Closing the top of a gripper's three-lobed housing, this part also steadies two guide rods and stops the drive nut when the fingers are fully open. Measure from the housing's top face. The housing has a 32 mm central bore and three M3 threads 19.3 mm out at 0°, 120° and 240°. Its lobes, 48 mm wide, reach 52 mm out at 60°, 180° and 300°, with flats 30.5 mm out between them; a 6 mm radius starts 3.5 mm below the face and rounds their ends. The rods, 4.99 mm thick, stand 18.5 mm out at 30° and 210° and end 2 mm above the face. The nut's web must stop 1.5 mm below it. Then its three racks, 8 mm wide and 19 to 22.8 mm out at 60°, 180° and 300°, stand 0.5 mm above the face, and its 10.5 mm bronze core 2.3 mm above. A palm plate with three M2.5 screws, 8 mm out at 60°, 180° and 300°, sits on top. A stall may push up with 490 N. Finger links pass close over the lobes' ends. We need 300 a year, for indoor use.

The stop height sets the underside: a spigot 1.5 mm deep meets the nut's web, and at 31.92 mm it also centres the lid in the housing. The plate is 2.5 mm thick, so the metal over the nut is 4 mm. A 490 N stall puts about 163 N on each M3 screw, which is little. Their heads are countersunk to lie under the palm.

An 11 mm bore lets the bronze core rise into the lid. Pockets 1.1 mm deep clear the racks by 0.6 mm, and widen over the lobes, where they take out mass. The rod holes are 0.03 mm over the rods: close enough to steady them, loose enough to drop on.

I mill it from 6061, outside first and then the underside. The rim has a 2 mm bevel, and a 6 mm radius rounds each lobe's end so that the finger links pass.

The model, in FreeCAD:

```python
"""Lid. Closes the gear bays. Its seam lies 0.5 mm below the foot of the top bevel"""

import math
import FreeCAD as App
import Part
from FreeCAD import Vector

LEAD_IN = 0.3  # on the spigot's lower edge
CLEAR = {2.5: 2.9, 3: 3.4, 4: 4.5, 6: 6.6}  # clearance holes
SINK = 2.24  # ISO 10642 head over thread diameter
FINGERS = (180, 300, 60)
NECK_D = 75
RIM_Z = 96
LOBE_R, LOBE_W, LOBE_CORNER = 52, 48, 4.5
FLUTE_R, FLUTE_BLEND = 30.5, 5
CROWN_R = 6  # lets the outer link pass when the finger is closed
PILOT_D = 32
BAY_CORNER = 5
LID_SCREW_R = 19.3
LID_T, LID_BEVEL = 2.5, 2
TOP_Z = RIM_Z + LID_T
LID_SPIGOT_H, LID_BORE = 1.5, 11
LID_POCKET_R, LID_POCKET_W, LID_POCKET_DEEP = (22, 46), 36, 1.1
LID_TONGUE_R, LID_TONGUE_W = 16.5, 10.5  # each pocket runs on inward, over its rack
PALM_SCREW_R = 8
SPIGOT_PLAY = 0.04
RODS = (210, 30)
ROD_R = 18.5
ROD_BORE = 5
ROD_PLAY = 0.01
FORK_PLAY = 0.03
ROD_D = ROD_BORE - ROD_PLAY

Z_AXIS = Vector(0, 0, 1)


def polar(radius, angle, z=0):
    a = math.radians(angle)
    return Vector(radius * math.cos(a), radius * math.sin(a), z)


def upright_edges(shape, height):
    return [e for e in shape.Edges if e.BoundBox.ZLength > height / 2]


def trefoil(height):
    """The body's outline at the shoulders: three lobes with a flute between each two."""
    half = LOBE_W / 2
    # where a lobe's side meets the flat of the flute
    foot = (FLUTE_R - half * math.sin(math.radians(60))) / math.cos(math.radians(60))
    points = []
    for angle in FINGERS:
        turn = App.Rotation(Z_AXIS, angle)
        for x, y in ((foot, -half), (LOBE_R, -half), (LOBE_R, half), (foot, half)):
            points.append(turn.multVec(Vector(x, y, 0)))
    body = Part.Face(Part.makePolygon(points + points[:1])).extrude(Vector(0, 0, height))

    corners = [e for e in upright_edges(body, height)
               if math.hypot(e.CenterOfMass.x, e.CenterOfMass.y) > LOBE_R]
    body = body.makeFillet(LOBE_CORNER, corners)
    blends = [e for e in upright_edges(body, height)
              if math.hypot(e.CenterOfMass.x, e.CenterOfMass.y) < NECK_D / 2]
    return body.makeFillet(FLUTE_BLEND, blends)


def crown_waste():
    """What the crown takes off the end of the lobe along +x. Heights here count from the housing's foot, RIM_Z below its top face."""
    x, y, z = LOBE_R - CROWN_R, -LOBE_W, TOP_Z - CROWN_R
    top = Vector(x, y, z + CROWN_R)
    end = Vector(x + CROWN_R, y, z)
    middle = Vector(x + CROWN_R * math.sqrt(0.5), y, z + CROWN_R * math.sqrt(0.5))
    outside = Part.makePolygon([
        top,
        Vector(x, y, z + 2 * CROWN_R),
        Vector(x + 2 * CROWN_R, y, z + 2 * CROWN_R),
        Vector(x + 2 * CROWN_R, y, z),
        end,
    ])
    arc = Part.Arc(end, middle, top).toShape()
    profile = Part.Face(Part.Wire(outside.Edges + [arc]))
    return profile.extrude(Vector(0, 2 * LOBE_W, 0))


def rounded_pocket(start, width):
    box = Part.makeBox(LID_POCKET_R[1] - start, width, LID_POCKET_DEEP, Vector(start, -width / 2, 0))
    return box.makeFillet(BAY_CORNER, upright_edges(box, LID_POCKET_DEEP))


def lid_pockets():
    pocket = rounded_pocket(LID_POCKET_R[0], LID_POCKET_W)
    pocket = pocket.fuse(rounded_pocket(LID_TONGUE_R, LID_TONGUE_W)).removeSplitter()
    return [pocket.rotated(Vector(), Z_AXIS, angle) for angle in FINGERS]


def hole(radius, place_r=0, angle=0):
    return Part.makeCylinder(radius, LID_SPIGOT_H + LID_T + 2, polar(place_r, angle, -LID_SPIGOT_H - 1))


lid = trefoil(LID_T)
lid = lid.makeChamfer(LID_BEVEL, [e for e in lid.Edges if e.CenterOfMass.z > LID_T - 0.01])
waste = crown_waste().translated(Vector(0, 0, -RIM_Z))
for angle in FINGERS:
    lid = lid.cut(waste.rotated(Vector(), Z_AXIS, angle))

spigot = Part.makeCylinder(PILOT_D / 2 - SPIGOT_PLAY, LID_SPIGOT_H, Vector(0, 0, -LID_SPIGOT_H))
spigot = spigot.makeChamfer(LEAD_IN, [e for e in spigot.Edges if e.CenterOfMass.z < -LID_SPIGOT_H + 0.01])
lid = lid.fuse(spigot).removeSplitter()

for pocket in lid_pockets():
    lid = lid.cut(pocket)

lid = lid.cut(hole(LID_BORE / 2))
screw_r, head_r = CLEAR[3] / 2, 3 * SINK / 2
sink_deep = head_r - screw_r  # 90 degree head
for angle in (0, 120, 240):
    lid = lid.cut(hole(screw_r, LID_SCREW_R, angle))
    lid = lid.cut(Part.makeCone(screw_r, head_r, sink_deep, polar(LID_SCREW_R, angle, LID_T - sink_deep)))
for angle in FINGERS:
    lid = lid.cut(hole(2.5 / 2, PALM_SCREW_R, angle))
for angle in RODS:
    lid = lid.cut(hole((ROD_D + FORK_PLAY) / 2, ROD_R, angle))

result = lid.removeSplitter()
Part.show(result)
```
